This part joins a balancer's pull rod to a pin on a swinging robot arm. It holds a sealed spherical roller bearing, 40 × 80 × 28 mm, which must not walk out sideways.

Use the bearing's centre as datum. The rod, 50.8 mm thick, ends square at 81 mm, and an M24 stud stands 25 mm out of it toward the bearing. On one side of the bearing, a 52 mm boss of the arm touches the inner ring at 14 mm from the centre plane, and the arm's flat flank lies at 30 mm. The rim of the arm's round hub comes within 58 mm of the datum, over the eye's whole width. On the other side, the pin's 50 mm head reaches to 21 mm.

The pull is 13 kN with the arm upright, 28 kN at full lean and 30 kN when the arm has run into its end stop. It is always tension, and varies with each stroke of the arm. Spray and weld dust reach it. We build 1,500 a year.

An eye with a neck is a natural casting: the outline comes from the mould, and only faces, bore, groove and thread are cut. Ductile iron takes the repeated pull.

The bearing is pressed into a 79.97 mm bore, against a shoulder with a 72 mm opening. That opening clears the arm's 52 mm boss by 10 mm all round. A circlip in an 83.5 mm groove holds the other side. The faces lie 18 and 22 mm from the centre plane; the longer side gives the groove 5 mm of metal outside it, and the shorter one stays 12 mm off the arm's flank.

The ring is about 108 mm across, which clears the arm's hub by 4 mm and leaves about 13 mm of wall, and 12 at the groove. At 30 kN the two sides see 30,000 / (2 × 13.3 × 36) = 31 MPa of plain tension, with room for the ring's bending.

The neck is 54.8 mm thick, slightly more than the rod, and is faced at 81 mm. When the arm runs into its end stop, the neck swings over the arm's flank, only 30 − 27.4 = 2.6 mm off it. Its M24 thread is 30 mm deep for the 25 mm of stud. The core drill's point breaks 4 mm into the bearing's bore and leaves a hole about 14 mm across, on the side that the pull unloads.

The part in CadQuery (millimetres):

```python
"""Rod eye."""

import math
import cadquery as cq

STOCK, DRAFT = 3, 1  # machining stock, and the draft: this casting has 1 degree
TIGHT = 0.03
LEAD = 1  # lead-in chamfer
THREAD, PITCH, CORE_HOLE = 24, 3, 21  # M24
ROD = 50.8
ROD_FROM = 81
EYE_ACROSS = 108
EYE_FACES = (22, -18)
EYE_BEARING = (40, 80, 28)
CIRCLIP_GROOVE = 83.5
CIRCLIP_SLOT = 2.65

# the eye: a belt round two circles, drafted from the +y side
R, NOSE_R, NOSE_X = EYE_ACROSS / 2, 24, 45
c = (R - NOSE_R) / NOSE_X
s = math.sqrt(1 - c**2)
eye = (
    cq.Workplane("XZ", origin=(0, EYE_FACES[0] + STOCK, 0))
    .moveTo(R * c, -R * s)
    .lineTo(NOSE_X + NOSE_R * c, -NOSE_R * s)
    .threePointArc((NOSE_X + NOSE_R, 0), (NOSE_X + NOSE_R * c, NOSE_R * s))
    .lineTo(R * c, R * s)
    .threePointArc((-R, 0), (R * c, -R * s))
    .close()
    .extrude(EYE_FACES[0] - EYE_FACES[1] + 2 * STOCK, taper=DRAFT)
)

# the neck, about x
neck_r = ROD / 2 + 2
neck = (
    cq.Workplane("XY")
    .polyline([(46, 0), (46, 13), (62, neck_r), (ROD_FROM, neck_r), (ROD_FROM, 0)])
    .close()
    .revolve(360, (0, 0), (1, 0))
    .edges(cq.selectors.NearestToPointSelector((62, 0, 0)))
    .fillet(6)
)
eye = eye.union(neck)

# milled round faces
for y, over in zip(EYE_FACES, (-14, 14)):
    eye = eye.cut(cq.Workplane("XZ", origin=(0, y, 0)).circle((EYE_ACROSS + 4) / 2).extrude(over))

# the bearing's seat with its lead-in and circlip groove, and the room behind it
room_r = (EYE_BEARING[1] - 8) / 2
seat_r = (EYE_BEARING[1] - TIGHT) / 2
groove_r = CIRCLIP_GROOVE / 2
half = EYE_BEARING[2] / 2
bore = (
    cq.Workplane("XY")
    .polyline([
        (0, -50),
        (room_r, -50),
        (room_r, -half),
        (seat_r, -half),
        (seat_r, half),
        (groove_r, half),
        (groove_r, half + CIRCLIP_SLOT),
        (seat_r, half + CIRCLIP_SLOT),
        (seat_r, EYE_FACES[0] - LEAD),
        (seat_r + LEAD, EYE_FACES[0]),
        (seat_r + LEAD, EYE_FACES[0] + 2 * STOCK),
        (0, EYE_FACES[0] + 2 * STOCK),
    ])
    .close()
    .revolve(360, (0, 0), (0, 1))
)
eye = eye.cut(bore)

# the tapped hole in the neck
tapped = 30
deep = tapped + 3 * PITCH
core_r = CORE_HOLE / 2
thread = (
    cq.Workplane("XY", origin=(ROD_FROM, 0, 0))
    .polyline([
        (1, 0),
        (1, THREAD / 2),
        (-tapped, THREAD / 2),
        (-tapped, core_r),
        (-deep, core_r),
        (-deep - core_r * math.tan(math.radians(31)), 0),
    ])
    .close()
    .revolve(360, (0, 0), (1, 0))
)

result = eye.cut(thread)
```
